A laboratory machine of up to 14 kg with a fast spindle stands on four feet. This is the soft part of each foot, between its steel disc and the bench.

Sizes in mm, measured up from the bench on the foot's axis:
- The disc is 26 across, with its underside at 11.
- A boss 10 across reaches down from the disc to 8.5.
- The head of an M4 cap screw, 7 across and 4 high, bears on the boss and hangs down to 4.5. It must be reached from below and never touch the bench.
- On an uneven bench two feet may carry everything, about 70 N each.
- The foot must not slip or mark the bench, and must damp vibration.
- 1,200 are needed a year.

Grip and damping call for rubber, moulded directly onto the steel disc so that no separate fastening is needed.

The shape is a plain ring, 11 mm high. Its 10 mm bore fits round the boss and leaves 1.5 mm round the screw head, which a key reaches from below. The head ends 4.5 mm above the bench, so the rubber can compress without the screw touching.

Outside it tapers from 29 mm at the top to 28 at the bottom, which lets it leave the mould. The upper edge has a 1 mm radius, which leaves a flat top 26.9 mm across; it covers the 26 mm disc with about 0.45 mm to spare all round. The lower edge has a 2.5 mm radius, which leaves a contact ring about 23 mm across. With 70 N on it the pressure is 70 / 340 mm² = 0.2 MPa, which is light for rubber.

The model, in OpenSCAD:

```openscad
// Foot.

$fn = 96;

FOOT_D = 29;
FOOT_PAD = 11;
FOOT_BORE = 10;

BASE_D = FOOT_D - 1;
BASE_R = 2.5;
TOP_R = 1;

slope = (FOOT_D - BASE_D) / 2 / FOOT_PAD;

// A circle of radius r at height z, tangent to the sloping side.
module edge_round(r, z) {
    translate([BASE_D / 2 + slope * z - r * sqrt(1 + slope * slope), z])
        circle(r);
}

// Half section, to revolve about Z.
module section() {
    hull() {
        translate([FOOT_BORE / 2, 0])
            square([1, FOOT_PAD]);
        edge_round(BASE_R, BASE_R);
        edge_round(TOP_R, FOOT_PAD - TOP_R);
    }
}

rotate_extrude()
    section();
```
